Two hot-plug power supplies sit side by side in the server's rear corner; this part encloses them. Take x from the server's middle, y forward from its rear edge, z from its underside.

- Supplies: 68 wide, 40 high, y 4 to 189, centred at x 112.7 and 182.3, running on floor ribs with tops at z 4. The ribs' flanks span x 89.7 to 205.3.
- Right supply's latch tooth: reaches x 217.4, at y 9.2 to 15.2, z 16 to 32. It must hold a 60 N rearward tug.
- Divider: 1 mm sheet at x 147.5, with a 10 mm tab at y 30 rising to z 45.4.
- Floor: top at z 1, 3.1 mm holes at x 83.9 and 211.1, y 25 and 165.
- Optional drive cage: 3 mm holes at (127, 193), (134, 193) and (204, 193), at roof level.
- Room: x 77 to 221, from y 5, below z 47.

Yearly need: 30,000.

An inverted U does the job in one piece: two walls and a roof, stamped from 1 mm galvanised steel. With the divider in place each bay is 68.6 mm wide, which gives a supply 0.6 mm of play. The roof's underside is at z 44.4, 0.4 mm above the supplies.

The feet turn inward so that the cage takes no width outside its walls. They stop 0.8 mm short of the ribs' flanks and are riveted through the four floor holes.

The right wall has a window from y 8.5 to 17 and z 14 to 34 for the latch tooth. The 3.3 mm strip behind it takes the tug: 60 × 20 / 8 = 150 N·mm over 1.8 mm³ gives 83 MPa.

A slot of 1.4 × 10.4 mm in the roof receives the divider's tab. Two rounded lugs at the roof's front edge carry the holes for the optional drive cage.

CAD program (OpenSCAD, mm):

```openscad
// Supply cage.

$fn = 96;

T = 1;
RIVET_HOLE = 3.1;
REAR_Y = 4;
SUPPLY = [68, 185, 40];
SUPPLY_Z = 4;
DIVIDER_X = 147.5;
SUPPLY_PITCH = 69.6;
SUPPLY_FRONT = REAR_Y + SUPPLY[1];
SUPPLY_ROOF = SUPPLY_Z + SUPPLY[2] + 0.4;
SUPPLY_WINDOW = [[8.5, 17], [14, 34]];  // y and z ranges

left = DIVIDER_X - SUPPLY_PITCH;
right = DIVIDER_X + SUPPLY_PITCH;
rear = REAR_Y + T + 0.2;
length = SUPPLY_FRONT - rear;

// Rectangle with rounded corners, centred in x and standing on y = 0
module rounded_rect(w, h, r) {
    offset(r = r)
        offset(delta = -r)
            translate([-w / 2, 0])
                square([w, h]);
}

// Bent sheet: a rounded tube, open between the two feet
module sheet_profile() {
    difference() {
        translate([0, T])
            rounded_rect(right - left + T, SUPPLY_ROOF, 2 * T);
        translate([0, 2 * T])
            rounded_rect(right - left - T, SUPPLY_ROOF - 2 * T, T);
        // opening
        translate([-(right - left - 22) / 2, 0])
            square([right - left - 22, 3 * T]);
    }
}

module cage() {
    translate([DIVIDER_X, SUPPLY_FRONT, 0])
        rotate([90, 0, 0])
            linear_extrude(length)
                sheet_profile();

    for (lug = [[130, 26], [204, 14]])  // lugs for a rear drive cage
        translate([lug[0], SUPPLY_FRONT - 4, SUPPLY_ROOF])
            linear_extrude(T)
                rounded_rect(lug[1], 13, 3);
}

module lug_holes() {
    for (x = [127, 134, 204])
        translate([x, SUPPLY_FRONT + 4, SUPPLY_ROOF - T])
            cylinder(d = 3, h = 3 * T);
}

module divider_slot() {
    translate([DIVIDER_X, 30, SUPPLY_ROOF + T / 2])
        cube([1.4, 10.4, 3 * T], center = true);
}

module window() {
    y = SUPPLY_WINDOW[0];
    z = SUPPLY_WINDOW[1];
    translate([right - 1.5 * T, y[0], z[0]])
        cube([3 * T, y[1] - y[0], z[1] - z[0]]);
}

module rivet_holes() {
    for (s = [-1, 1], y = [25, 165])
        translate([DIVIDER_X + s * (SUPPLY_PITCH - 6), y, 0])
            cylinder(d = RIVET_HOLE, h = 3);
}

difference() {
    cage();
    lug_holes();
    divider_slot();
    window();
    rivet_holes();
}
```
